We need the posts for the two front corners of a steriliser's cabinet, left and right, 600 a year. Measure outward and back from the edge where the doorway side meets the front, and up from the foot. The side panel's inner face is 95.5 mm out. Its 10 mm studs, with 18 mm heads, slide in from behind and stop 32 back, at heights 162 and 512. The floor pan's flange is welded inside the outer side, from 20 back, at 30 to 70 high. A 30 mm square rail, centred 62 out, butts on behind the front from 654 up. M3 screws enter the outer side 11 back, at 562 and 650. M4 screws enter the doorway side 13 back, at 237, 437 and 650; the left post adds 325 and 349. Door hinges are welded to the right one. Load: a quarter of 160 kg plus a 284 N spring, 680 N. It is wiped with ethanol.

Left and right posts differ in little but hand, so I make one part that serves both. Each hole and slot is repeated at the same distance from the other end, and the post is turned over to change sides.

It is a channel folded from 2 mm 304 sheet, left bare because ethanol does not harm it. The front is 95.5 mm wide, the doorway lip 20 mm deep and the outer cheek 45 mm. At a slot about 270 mm² remains, so 680 N gives 680 / 270 = 2.5 MPa of plain compression. The load leaves through the pan's flange, up to 28 mm behind the section's centre. With 12 300 mm⁴ there, and 22 mm from the centre to the slot's end, bending adds 680 × 28 × 22 / 12 300 = 34 MPa. The total of 37 MPa is far below the 210 MPa at which 304 yields. Stiffness and room for fixings decide the section.

The 10.4 mm slots are open at the cheek's rear edge, so the panel's headed studs slide in without tools. Sheet of 2 mm holds under three turns of an M4 thread. The screw holes, 5.4 and 4.2 mm, are therefore sized for clinch nuts. The height of 674 mm catches the lowest 20 mm of the rail's end for its weld.

The part in FreeCAD (millimetres):

```python
"""Front upright. Alike at both ends, so that it fits left and right. The side panel's studs slide into its slots.
z = 0 lies at half height, 337 above the foot."""

import FreeCAD as App
import Part
from FreeCAD import Vector

HALF = 305
FRONT = -225
BOTTOM = 40
DECK = 760
SKIN = 1.5
SKIRT = 44
SEAM = 1
INSIDE = HALF - SKIN
PANEL_TOP = DECK - SKIRT - SEAM
JAMB, UPRIGHT_T, JAMB_DEPTH, CHEEK = 208, 2, 20, 45
FRONT_H = PANEL_TOP - SEAM - BOTTOM
STUD_IN = 32
STUD_Z = 175
STUD_D = 10
FASCIA_SCREWS, FASCIA_SCREW_Y = (690, 602), FRONT + 11
JAMB_SCREW_Y, TAB_SCREW_Z, CATCH_SCREWS = FRONT + 13, 690, 12
INNER_SCREWS = 100
CLINCH = {3: (4.2, 6.3, 1.5), 4: (5.4, 7.9, 2)}  # self-clinching nuts: hole, body, height
X = Vector(1, 0, 0)


def bore(d, *places, along=X, length=30):
    """Holes that are centred on the places."""
    return [Part.makeCylinder(d / 2, length, Vector(*p) - along * (length / 2), along) for p in places]


def bend(shape, radius, *corners):
    """Rounds the upright edges that stand on the corners."""
    edges = [
        e for e in shape.Edges
        if any(all(abs(v.X - x) < 1e-6 and abs(v.Y - y) < 1e-6 for v in e.Vertexes) for x, y in corners)
    ]
    return shape.makeFillet(radius, edges)


def upright(height):
    """A corner channel, its face on y = 0 and its jamb on x = 0."""
    width = INSIDE - JAMB
    t = UPRIGHT_T
    corners = [
        (0, JAMB_DEPTH), (0, 0), (width, 0), (width, CHEEK),
        (width - t, CHEEK), (width - t, t), (t, t), (t, JAMB_DEPTH),
    ]
    points = [Vector(x, y, -height / 2) for x, y in corners]
    section = Part.Face(Part.makePolygon(points + points[:1]))
    channel = section.extrude(Vector(0, 0, height))
    channel = bend(channel, 2 * t, (0, 0), (width, 0))
    return bend(channel, t, (t, t), (width - t, t))


def slot(z):
    """A stud's slot, open at the cheek's edge."""
    x = INSIDE - JAMB - 2 * UPRIGHT_T
    r = (STUD_D + 0.4) / 2
    end = 2 * CHEEK - STUD_IN
    a, b = Vector(x, end, z - r), Vector(x, STUD_IN, z - r)
    c, d = Vector(x, STUD_IN, z + r), Vector(x, end, z + r)
    outline = Part.Wire([
        Part.LineSegment(a, b).toShape(),
        Part.Arc(b, Vector(x, STUD_IN - r, z), c).toShape(),
        Part.LineSegment(c, d).toShape(),
        Part.LineSegment(d, a).toShape(),
    ])
    return Part.Face(outline).extrude(X * (4 * UPRIGHT_T))


mid = BOTTOM + FRONT_H / 2
cuts = [slot(STUD_Z), slot(-STUD_Z)]
for end in (1, -1):
    cuts += bore(CLINCH[3][0], *[(INSIDE - JAMB, FASCIA_SCREW_Y - FRONT, end * (z - mid)) for z in FASCIA_SCREWS])
    cuts += bore(CLINCH[4][0], *[(0, JAMB_SCREW_Y - FRONT, end * z) for z in (TAB_SCREW_Z - mid, INNER_SCREWS, CATCH_SCREWS)])

result = upright(FRONT_H).cut(cuts)
Part.show(result)
```
